A slurry pump is bolted to the steel back of a suction box, and the joint must not draw air or water. Both faces have the same outline: a ring of 80 mm bore and 128 mm outside, with four arms at 45 degrees that carry M10 screws on a 260 mm circle and end in a 15 mm radius. The pump's flange is 15 mm cast iron, the plate 10 mm stainless. Suction inside reaches 0.5 bar below the water outside. The slurry carries sewage and traces of oil. One is fitted to each of 40 robots a year, and spares are wanted.

The pressure is low, but the screws sit 66 mm outside the sealing ring. If the gasket were only that ring, tightening would bend the cast iron arms across the gap. So it follows the whole outline, arms included, and the flange stays flat.

Nitrile rubber stands oil and sewage, and 1 mm is enough between two flat faces; a thicker sheet would squeeze out more under the screws. The sealing ring is 24 mm wide round the 80 mm bore, which matches the pump's eye so that no edge stands in the flow.

The holes are 11 mm, and the four screws hold the gasket in place while the pump is lifted on. It is laser cut from sheet: for 40 a year and some spares, a cutting die isn't worth buying.

The model, in OpenSCAD:

```openscad
// Pump gasket.

$fn = 192;

CLEAR_M10 = 11;

INLET_D = 80;
PUMP_PCD = 260;
GASKET_T = 1;

module ring_of(count, diameter, start = 0) {
    for (k = [0 : count - 1])
        rotate(start + 360 * k / count)
            translate([diameter / 2, 0])
                children();
}

// A ring with four arms, whose screws stand clear of the pump's casing.
module pump_flange(screw) {
    difference() {
        union() {
            circle(INLET_D / 2 + 24);
            for (angle = [45 : 90 : 315])
                rotate(angle)
                    hull() {
                        circle(32);
                        translate([PUMP_PCD / 2, 0])
                            circle(15);
                    }
        }
        circle(INLET_D / 2);
        ring_of(4, PUMP_PCD, 45)
            circle(screw / 2);
    }
}

linear_extrude(GASKET_T)
    pump_flange(CLEAR_M10);
```
